- Smooth, removable nose for a vehicle towed at 12 knots under water; flow pressure at the front 19.5 kPa. It floods freely.
- Datum: middle of the nose's front face, level with the frame's underside. Sizes in mm, as across/aft/up.
- Covers two tubes 166 across, at ±130 across and 222 up, from 458 aft.
- Front plate of the frame, 4 aft: M6 threads at ±40 and ±82, 20 up. Two 15 mm handle posts pass forward at ±61, 13 up.
- Side posts, 365 aft: M5 threads at ±220, 182 up, in faces that lean in 3°.
- Top tabs at ±130, 316 up: M5 threads at 528 and 562 aft.
- Curved sonar heads, from 8 to 140 aft, sweep out sideways below 135 up, then rise outside the nose to 290 up. Long side arrays lie below 135 up, from 155 aft. All must stay uncovered.
- A cable rest is screwed on top: M6 threads at ±60, 196 aft, and in the middle, 348 aft.
- Three a year; sun and salt.

At three a year a laminating mould and its hours do not pay, so I form ASA sheet hot over a simple former and trim it. ASA stands sun, and its colour goes right through, so scratches need no paint.

The shell is 4 mm thick, 590 mm long, 452 mm wide and 316 mm high. It clears the tubes by 7 mm above and nearly 5 mm at the sides. The sides lean in 3° so that it comes off the former, and 85 mm radii let the sheet stretch evenly and the water flow round. Over the former the sheet grows to about two and a half times its area, so it must start about 10 mm thick to average 4 mm.

The shell is formed with a closed rear end, which is cut off. Below about 140 mm the sides are trimmed away, which leaves only a tongue at the front, 274 mm wide. It passes ahead of the sonar heads and takes the four front screws.

Holes for the posts are 17 mm, 2 mm over size, so the nose slides on over them. The other screws pass clearance holes at the sides and top.

The part in FreeCAD (millimetres):

```python
"""Nose fairing."""

import math
import FreeCAD as App
import Part
from FreeCAD import Vector


def sin(degrees):
    return math.sin(math.radians(degrees))


def cos(degrees):
    return math.cos(math.radians(degrees))


def tan(degrees):
    return math.tan(math.radians(degrees))


SIDES = (-1, 1)  # starboard, port
Y = Vector(0, 1, 0)
Z = Vector(0, 0, 1)
CLEAR = {3: 3.4, 4: 4.5, 5: 5.5, 6: 6.6, 8: 9.0, 10: 11.0, 12: 13.5}
TUBE_X = 130
FAIRING_X, FAIRING_FOOT, FAIRING_TOP, FAIRING_R, FAIRING_T, DRAFT = 226, 140, 316, 85, 4, 3
NOSE_L, TONGUE_X, TONGUE_R = 590, 137, 52
TONGUE_SCREWS = [(x, 20) for x in (-82, -40, 40, 82)]
POST_Y, POST_Z = (365, 2570, 2790), 182
TAB_X = TUBE_X
TAB_SCREWS = (528, 562)
REST_Y = 178
REST_SCREWS = ((-60, 18), (60, 18), (0, 170))
HANDLE_Z = 13
HANDLE_X = 61
HANDLE_POST_D = 15


def prism(corners, y, length):
    """A polygon of corners (x, z), extruded along y."""
    points = [Vector(x, y, z) for x, z in corners]
    return Part.Face(Part.makePolygon(points + points[:1])).extrude(Y * length)


def both_sides(half):
    return [*half, *[(-x, z) for x, z in reversed(half)]]


def drill(at, along, diameter, depth):
    return Part.makeCylinder(diameter / 2, depth, Vector(at), along)


def flank(z, inset=0.0):
    """Half the width of the fairings at this height."""
    return FAIRING_X - (z - FAIRING_FOOT) * tan(DRAFT) - inset / cos(DRAFT)


def flank_screw(side, y):
    """Where a fairing's side screw bears, and the way out."""
    out = Vector(side * cos(DRAFT), 0, sin(DRAFT))
    return Vector(side * flank(POST_Z), y, POST_Z), out


def nose_form(inset):
    """The shape of the nose, inset from its outside, open-ended at the back."""
    half = [(flank(z, inset), z) for z in (0, FAIRING_TOP - inset)]
    form = prism(both_sides(half), inset, NOSE_L)
    # the edges of the front and the long edges of the top
    edges = [e for e in form.Edges
             if e.CenterOfMass.z > 1 and e.CenterOfMass.y < inset + NOSE_L - 1]
    return form.makeFillet(FAIRING_R - inset, edges)


NOSE_CUT = [(TONGUE_X, -20), (TONGUE_X, FAIRING_FOOT - (FAIRING_X - TONGUE_X) * tan(DRAFT)), (FAIRING_X + 30, FAIRING_FOOT + 30 * tan(DRAFT)), (FAIRING_X + 30, -20)]


def side_cut(side):
    """What is cut away beside the tongue and below the flank."""
    block = prism([(side * x, z) for x, z in NOSE_CUT], -10, NOSE_L + 20)
    x, z = NOSE_CUT[1]
    corner = [e for e in block.Edges
              if all(abs(v.X - side * x) < 1e-3 and abs(v.Z - z) < 1e-3 for v in e.Vertexes)]
    return block.makeFillet(TONGUE_R, corner)


under = FAIRING_TOP - FAIRING_T
nose = nose_form(0).cut(nose_form(FAIRING_T))
for s in SIDES:
    nose = nose.cut(side_cut(s))

holes = []
for x, z in TONGUE_SCREWS:
    holes.append(drill((x, 0, z), Y, CLEAR[6], FAIRING_T))
for x, y in REST_SCREWS:
    holes.append(drill((x, REST_Y + y, under), Z, CLEAR[6], FAIRING_T))
for s in SIDES:
    holes.append(drill((s * HANDLE_X, 0, HANDLE_Z), Y, HANDLE_POST_D + 2, FAIRING_T))
    at, out = flank_screw(s, POST_Y[0])
    holes.append(drill(at, out * -1, CLEAR[5], FAIRING_T + 1))
    for y in TAB_SCREWS:
        holes.append(drill((s * TAB_X, y, under - 1), Z, CLEAR[5], FAIRING_T + 1))

result = nose.cut(holes)
Part.show(result)
```
